This is the painted-looking rear of a red toy sports car: cabin sides, haunches, sills and tail. It covers the gearboxes and the circuit board and must come off alone for repair. 200,000 a year.

x is from the middle, y rearward from the rear axle, z up from the floor. The chassis offers four posts with tops at z = 35, at x = ±38, y = -25 and x = ±34.4, y = 24. Each has a 2.4 mm hole open from below. The rear tyres are 35 mm across, axle at z = 17.5.

A separate roof panel, 51.6 mm wide at its tail, tips up 90 degrees about y = -14.5, z = 53. Its tail sweeps back to y = -8.7, and a fin 1.8 mm wide on its centre line to y = -6.0. A spoiler has 1.5 mm pegs at x = ±39.9, y = 19 and x = 0, y = 26.5. Each flank has an air intake, a separate black piece. Ahead of each sill a door ends at y = -68.8; it shuts inward, against the sill's front end. A child may lean on the red rear with 30 N.

ABS coloured red through needs no paint, and a polished mould gives the gloss. The piece is a shell of about 1.5 mm, drawn upward. The two intake windows face forward, across that pull, so a slide forms them.

Nothing should spoil the outside, so the screws come from below. Four bosses hang from the haunches and end at z = 35 on the chassis posts, where they are 4.4 mm across. Their pilot holes are blind. Removing four screws frees the body.

The bay for the roof is cut about 1 mm wider than the panel on each side. It ends at y = -8, just behind the sweep of the panel's tail. On the centre line a slot of 3.4 mm runs on to y = -5.2 for the fin.

Wheel arches with raised flares open round the tyres. Three 1.6 mm holes take the spoiler's pegs. A tab on each sill's front end reaches 3.8 mm forward, inside the door's edge, and the door shuts on it. Most of the main inside corners are rounded, so that a leaning hand or a fall doesn't start a crack there. The two rear corners of the roof's bay and the two at the end of its slot would start a crack if they were sharp, so they have a radius of about 0.75 mm, half the wall; the panel and its fin still clear them.

The model, in FreeCAD:

```python
"""Rear body."""

import math
import FreeCAD as App
import Part
from FreeCAD import Vector

WALL = 1.5
DRAFT = 0.8
ROUND = WALL / 2
ROOT_ROUND = 0.4
SEAM = 0.7  # between panels that move
PILOT = 1.7
BOSS = 4.6


def spot(p):
    return complex(*p)


def pair(c):
    return (c.real, c.imag)


def point(axis, u, v, level):
    """(u, v) is (y, z), (x, z) or (x, y) on the plane across that axis; a level is a number or a sloping plane."""
    w = level(u, v) if callable(level) else level
    return Vector(*{"x": (w, u, v), "y": (u, w, v), "z": (u, v, w)}[axis])


def inset(corners, by):
    """The outline moved inward. A corner is (u, v) or (u, v, radius)."""
    ring = [complex(*c[:2]) for c in corners]
    hand = math.copysign(1, sum((a.conjugate() * b).imag for a, b in zip(ring, ring[1:] + ring[:1])))
    moved = []
    for k, c in enumerate(corners):
        into, out = ring[k] - ring[k - 1], ring[(k + 1) % len(ring)] - ring[k]
        into, out = into / abs(into), out / abs(out)
        bend = into.conjugate() * out
        place = pair(ring[k] + 1j * hand * by * (into + out) / (1 + bend.real))
        moved.append((*place, max(c[2] - by * math.copysign(1, hand * bend.imag), 0.1)) if len(c) > 2 else place)
    return moved


def outline(axis, corners, level):
    """A closed sketch of lines and rounded corners."""
    ring, turns = [complex(*c[:2]) for c in corners], []
    for k, c in enumerate(corners):
        if len(c) == 2:
            turns.append([ring[k]])
            continue
        back, on = ((p - ring[k]) / abs(p - ring[k]) for p in (ring[k - 1], ring[(k + 1) % len(ring)]))
        turn = on / back
        half = abs(math.atan2(turn.imag, turn.real)) / 2
        reach, crown = c[2] / math.tan(half), c[2] / math.sin(half) - c[2]
        turns.append([ring[k] + back * reach, ring[k] + (back + on) / abs(back + on) * crown, ring[k] + on * reach])
    turns = [[point(axis, *pair(p), level) for p in turn] for turn in turns]
    edges = []
    for turn, following in zip(turns, turns[1:] + turns[:1]):
        if len(turn) > 1:
            edges.append(Part.Arc(*turn).toShape())
        edges.append(Part.LineSegment(turn[-1], following[0]).toShape())
    return Part.Wire(edges)


def between(first, second):
    """The solid ruled between two sketches of the same corners."""
    faces = [Part.Face(first), Part.Face(second)]
    for a, b in zip(first.OrderedEdges, second.OrderedEdges):
        p, q = a.valueAt(a.FirstParameter), a.valueAt(a.LastParameter)
        s, r = b.valueAt(b.FirstParameter), b.valueAt(b.LastParameter)
        straight = isinstance(a.Curve, (Part.Line, Part.LineSegment))
        if straight and abs((q - p).cross(s - p).normalize().dot(r - p)) < 1e-7:
            faces.append(Part.Face(Part.makePolygon([p, q, r, s, p])))
        else:
            faces += Part.makeRuledSurface(a, b).Faces
    shell = Part.makeCompound(faces)
    shell.sewShape()
    solid = Part.makeSolid(shell.Shells[0])
    if not solid.isValid():
        solid.fix(1e-6, 1e-7, 1e-4)
    if solid.Volume < 0:
        solid.reverse()
    return solid


def pad(axis, corners, start, end, draft=DRAFT, bevel=None):
    """The sketch extruded from start to end, where it is smaller by its draft or by a bevel."""
    if bevel is None:
        bevel = max((point(axis, *c[:2], end) - point(axis, *c[:2], start)).Length for c in corners) * math.tan(math.radians(draft))
    if not bevel and not callable(start) and not callable(end):
        return Part.Face(outline(axis, corners, start)).extrude(point(axis, 0, 0, end - start))
    return between(outline(axis, corners, start), outline(axis, inset(corners, bevel), end))


def rect(u0, u1, v0, v1, *radius):
    return [(u0, v0, *radius), (u1, v0, *radius), (u1, v1, *radius), (u0, v1, *radius)]


def post(axis, at, d, start, end, draft=DRAFT):
    """A round boss, d across at start; without draft, a pin or a hole."""
    base, way, long = point(axis, *at, start), point(axis, 0, 0, end - start), abs(end - start)
    if not draft:
        return Part.makeCylinder(d / 2, long, base, way)
    return Part.makeCone(d / 2, d / 2 - long * math.tan(math.radians(draft)), long, base, way)


def bore(axis, at, d, start, end):
    return post(axis, at, d, start, end, 0)


def pilot(axis, at, mouth, end):
    """The cored hole for a thread-forming screw, with its lead-in."""
    return post(axis, at, PILOT, mouth, end, 0.55).fuse(lead_in(axis, at, PILOT, mouth, math.copysign(1, end - mouth)))


def lead_in(axis, at, d, mouth, inward):
    """The chamfer at the mouth of a hole."""
    return post(axis, at, d + 0.8, mouth - 0.1 * inward, mouth + 0.45 * inward, 45)


def band(line, width):
    """The outline of a rib along a line."""
    ring, left, right = [spot(p) for p in line], [], []
    for k, p in enumerate(ring):
        into, out = (p - ring[k - 1] if k else ring[1] - p), (ring[k + 1] - p if k + 1 < len(ring) else p - ring[k - 1])
        into, out = into / abs(into), out / abs(out)
        step = 0.5j * width * (into + out) / (1 + (into.conjugate() * out).real)
        left.append(pair(p + step))
        right.append(pair(p - step))
    return left + right[::-1]


def whole(half):
    """An outline from its left half."""
    return [*half, *((-c[0], *c[1:]) for c in half[::-1] if c[0])]


def both(*solids):
    return [*solids, *(s.mirror(Vector(0, 0, 0), Vector(1, 0, 0)) for s in solids)]


def web(corners, x0, x1, along, root):
    """A plate with that side outline, between x0 and x1 at its root; both faces are drafted along "y" or "z"."""
    k = "yz".index(along)
    slope = math.copysign(math.tan(math.radians(0.6)), sum(c[k] - root for c in corners))
    lean = lambda *at: slope * (at[k] - root)
    return pad("x", corners, lambda y, z: x0 + lean(y, z), lambda y, z: x1 - lean(y, z), bevel=0)


def inside_corners(part, *zones):
    """The sharp inside edges that lie in one of the zones (x0, x1, y0, y1, z0, z1) or in its mirror image."""
    sides = {}
    for face in part.Faces:
        for edge in face.Edges:
            sides.setdefault(edge.hashCode(), []).append((edge, face))
    within = lambda p, zone: all(low <= c <= high for c, low, high in zip((abs(p.x), p.y, p.z), zone[::2], zone[1::2]))
    corners = []
    for found in sides.values():
        edge = found[0][0]
        if len(found) != 2 or edge.Length < 1e-7:
            continue
        points = edge.discretize(5)
        if any(all(within(p, zone) for p in points) for zone in zones):
            first, second = (face.normalAt(*face.Surface.parameter(points[2])) for _, face in found)
            tangent = edge.tangentAt(edge.getParameterByLength(edge.Length / 2))
            if edge.Orientation == "Reversed":
                tangent = tangent * -1
            if first.cross(second).dot(tangent) < -0.3:
                corners.append(edge)
    return corners


def round_inside(part, radius, *zones, longer=0.0):
    return part.makeFillet(radius, [edge for edge in inside_corners(part, *zones) if edge.Length > longer])


def eased(rows, steps=3):
    """Rows of points with more rows between them, on curves that never overshoot."""
    spans = [b[0].y - a[0].y for a, b in zip(rows, rows[1:])]
    rates = [[(q - p) / span for p, q in zip(a, b)] for a, b, span in zip(rows, rows[1:], spans)]
    mean = lambda p, q: Vector(*(2 * u * v / (u + v) if u * v > 0 else 0 for u, v in zip(p, q)))
    slopes = [rates[0], *([mean(p, q) for p, q in zip(a, b)] for a, b in zip(rates, rates[1:])), rates[-1]]
    blend = lambda a, b, p, q, t: a + (b - a) * (t * t * (3 - 2 * t)) + (p * (1 - t) - q * t) * (t * (1 - t))
    return [[blend(a, b, p * span, q * span, n / steps) for a, b, p, q in zip(rows[k], rows[k + 1], slopes[k], slopes[k + 1])] for k, span in enumerate(spans) for n in range(steps)] + rows[-1:]


def skin(rows, crowns, depth=0.0, foot=0.0):
    """Bodywork lofted along y. A row is y and the creases (x, z) from the top down; crowns are the bulges between creases, as shares of their width.
    depth moves the surface inward. A row that starts at x = 0 is mirrored."""
    net = eased([[Vector(x, y, z) for x, z in creases] for y, *creases in rows])
    sections = []
    for i, row in enumerate(net):
        ahead, behind = net[max(i - 1, 0)], net[min(i + 1, len(net) - 1)]
        moved = []
        for j, p in enumerate(row):
            normals = [(row[k + 1] - row[k]).cross(behind[j] - ahead[j]).normalize() for k in (j - 1, j) if 0 <= k < len(row) - 1]
            mean = sum(normals, Vector())
            mean = Vector(mean.x if p.x else 0, 0, mean.z).normalize()
            moved.append(p - mean * (depth * len(normals) / sum(n.dot(mean) for n in normals)))
        bulges = list(crowns)
        if not row[0].x:
            moved, bulges = [Vector(-p.x, p.y, p.z) for p in moved[:0:-1]] + moved, bulges[::-1] + bulges
        edges = []
        for a, b, bulge in zip(moved, moved[1:], bulges):
            if bulge:
                curve = Part.BezierCurve()
                curve.setPoles([a, (a + b) / 2 + (b - a).cross(Vector(0, 2 * bulge, 0)), b])
                edges.append(curve.toShape())
            else:
                edges.append(Part.LineSegment(a, b).toShape())
        low, y = foot - 2 * depth, row[0].y
        closing = [moved[-1], Vector(moved[-1].x, y, low), Vector(moved[0].x, y, low), moved[0]]
        sections.append(Part.Wire(edges + [Part.LineSegment(a, b).toShape() for a, b in zip(closing, closing[1:])]))
    return Part.makeLoft(sections, True, False, False, 8)


def skirt(lower, upper, z0, z1, depth=0.0):
    """The leaning walls round a body: its plan at two heights."""
    return between(outline("z", inset(whole(lower), depth), z0 - depth), outline("z", inset(whole(upper), depth), z1 + depth))


PILLAR = [(-58, 45), (-49.5, 54), (-42, 61)]
ROOF_TAIL_X = 25.8
CABIN_ROWS = (
    (-74, (0, 57), (23, 56), (28.6, 52.5), (34, 43), (36.2, 31), (37.2, 6)),
    (-45, (0, 59.6), (23.6, 59.2), (29.6, 57.6), (34.5, 46), (36.5, 31), (37.3, 6)),
    (-18, (0, 58.8), (23, 58.4), (29.4, 57.2), (34, 45.5), (36, 31), (37, 6)),
    (14, (0, 54.6), (17, 54), (25, 52.2), (29, 45), (32, 31), (33, 6)),
)
CABIN_CROWNS = (0.0, 0.05, 0.03, 0.0, 0.0)
HAUNCH_ROWS = (
    (-66, (0, 35), (37.5, 35), (40.5, 36), (43.4, 34), (44.6, 27), (45.2, 6)),
    (-32, (0, 42.4), (37.5, 42.2), (40.6, 44.4), (43.8, 41.4), (45.1, 33), (45.6, 6)),
    (-10, (0, 47.4), (35.5, 47), (38.8, 50.4), (43.3, 46), (45.5, 37), (46, 6)),
    (8, (0, 49.2), (34.5, 48.7), (38.2, 51), (43, 46.5), (45.5, 37.5), (46, 6)),
    (24, (0, 48.4), (34.3, 47.9), (38, 49), (42.4, 45), (44.9, 35), (45.5, 6)),
    (42, (0, 43.5), (33, 42.6), (36.5, 42.6), (40.3, 39.6), (43.2, 31), (44, 6)),
)
HAUNCH_CROWNS = (0.0, 0.05, 0.08, 0.04, 0.0)
HAUNCH_Z = (8.0, 54.0)
INTAKE_LEAN, INTAKE_YAW, INTAKE_AT = 0.48, 0.55, (45.0, -49.0, 16.0)
SILL_Z = (10.5, 16.5)
BODY_SCREWS = [(38.0, -25.0), (-38.0, -25.0), (34.4, 24.0), (-34.4, 24.0)]
BODY_SEAT = 35.0
SPOILER_PEGS, SPOILER_PEG = [(39.9, 19.0), (-39.9, 19.0), (0, 26.5)], 1.5
INTAKE_WINDOW = [(38, 19.3), (42.4, 18.4), (42.6, 35.6), (41.4, 39.4), (38.3, 39.4)]  # (x, z)
JAMB, JAMB_X = [(-69, SILL_Z[0]), (-66.4, 20), (-65, 31), *PILLAR], 33.2


def intake_face(x, z):
    return INTAKE_AT[1] + INTAKE_LEAN * (z - INTAKE_AT[2]) + INTAKE_YAW * (x - INTAKE_AT[0])


def behind_intake(depth):
    return lambda x, z: intake_face(x, z) + depth


def intake_windows(start):
    return both(pad("y", INTAKE_WINDOW, start, behind_intake(2.3), bevel=0))


def haunch_form(depth):
    lower, upper = ([(x, intake_face(x, z)) for x in (33, 48)] + tail for z, tail in zip(HAUNCH_Z, ([(48, 33), (31, 39), (8, 40)], [(47.5, 26), (30, 32.5), (8, 33.5)])))
    return skin(HAUNCH_ROWS, HAUNCH_CROWNS, depth).common(skirt(lower, upper, *HAUNCH_Z, depth))


def cabin_form(depth):
    form = skin(CABIN_ROWS, CABIN_CROWNS, depth).common(pad("x", inset([(-80, -9), (-80, 70), (3, 70), (13, 38), (13, -9)], depth), -45, 45, 0))
    scoop = between(outline("z", inset([(33.2, -50.6), (30.6, -38), (33.2, -33), (42, -33), (42, -52.6)], -depth), 47.4 - depth), outline("z", inset([(31.2, -50.7), (28.8, -38), (32, -30), (42, -30), (42, -53.2)], -depth), 62))
    return form.cut(both(scoop))


def sill(depth):
    return both(pad("z", inset([(32, -69.5), (43, -69.5 + 1.6), (45.4, -66.6), (45, -44), (32, -44)], depth), 8 - depth, lambda x, y: SILL_Z[1] - depth + 0.12 * (45 - x), 5))


def join(part, *solids):
    return part.fuse(list(solids)).removeSplitter()


def cut(part, *solids):
    return part.cut(list(solids)).removeSplitter()


body = join(cabin_form(0), haunch_form(0))
body = round_inside(body, ROOT_ROUND, (0, 37, -47, 10, 30, 50), longer=9)
body = join(body, *(s.cut(pad("z", rect(-35.6, 35.6, -80, -40), 0, 30, 0)) for s in sill(0)))
body = join(body, pad("z", rect(-6, 6, 35.4, 37), 29, 34.5))  # number plate
# fin, sill beads and tail lamps
body = join(body, pad("z", whole([(1, -6.2), (1, 20.4)]), 47.5, 61.6, 1.2))
body = round_inside(body, ROOT_ROUND, (0, 1.5, -7, 21, 47, 60))
body = join(body, *both(pad("z", [(44, -66), (46, -66), (46.6, -19.4), (44, -19.4)], 9, 12.3, 12)))
body = join(body, *both(pad("x", [(20.6, 12), (40, 12), (40, 26), (26, 38.4)], 41, 48, 0).common(haunch_form(-1.1))))
# flares of the wheel arches, and the scoops on the haunches
body = join(body, *both(pad("x", [(-22.7, 9.5), (-21.8, 27, 20), (-9.5, 39.8, 20), (11, 41.4, 10), (21, 28), (21.4, 9.5)], 41, 48, 0).common(haunch_form(-0.5))))
body = join(body, *both(pad("z", [(38.9, -9), (42.6, -8), (41.6, 5), (38.9, 7)], 44, lambda x, y: 51.9 - 0.09 * (y + 9) - 0.7 * (x - 38.9), bevel=0.2)))
body = cut(body, cabin_form(WALL).cut(both(web(band(JAMB[:4], 2 * WALL), JAMB_X, 40, "z", 45))), haunch_form(WALL), *sill(WALL))
# front edge, wheel arches, lower edge and the bay of the roof
arch = [(-19.1, SILL_Z[0]), (-18.8, 25.5, 18), (-8, 36.9, 18), (9.5, 38.6, 8), (18.8, 26, 20), (19.6, 13.6)]
body = cut(body, pad("x", [(-80, 65), (-80, 0), (45, 0), (45, 33), (34, 30.4), (28.2, 16.4), *arch[::-1], *JAMB, (-42, 65)], -50, 50, 0))
body = cut(body, pad("z", whole([(ROOF_TAIL_X + SEAM + 0.3, -70), (ROOF_TAIL_X + SEAM + 0.3, -8, ROUND + 0.1), (1.7, -8), (1.7, -5.2, ROUND + 0.1)]), 64, 40))  # down to the shell, the draft takes 0.1 off the radii
body = cut(body, *intake_windows(behind_intake(-0.5)))
body = round_inside(body, ROUND, (0, 40.5, 28, 33.6, 10, 47), (0, 28, 6, 9, 46, 55))
# the tabs at the sills' ends, which the doors shut on
body = join(body, *both(pad("z", [(41.7, -66.9), (41.7, -72.6), (42.3, -72.6), (43.38, -70.6), (43.38, -66.4)], SILL_Z[0] + 0.05, 13.4, bevel=0.14)))
# bosses
ceiling = haunch_form(WALL / 2)
body = join(body, *(post("z", at, BOSS + 0.2, 52, BODY_SEAT, 0.6).common(ceiling) for at in BODY_SCREWS))
body = round_inside(body, ROOT_ROUND, *((x - BOSS, x + BOSS - 0.6, y - 3.5, y + 3.5, BODY_SEAT + 1, 48) for x, y in BODY_SCREWS[::2]))
body = cut(body, *(pilot("z", at, BODY_SEAT, 41.5 if at[1] < 0 else 46) for at in BODY_SCREWS), *(bore("z", at, SPOILER_PEG + 0.1, 42, 54) for at in SPOILER_PEGS))

result = body
Part.show(result)
```
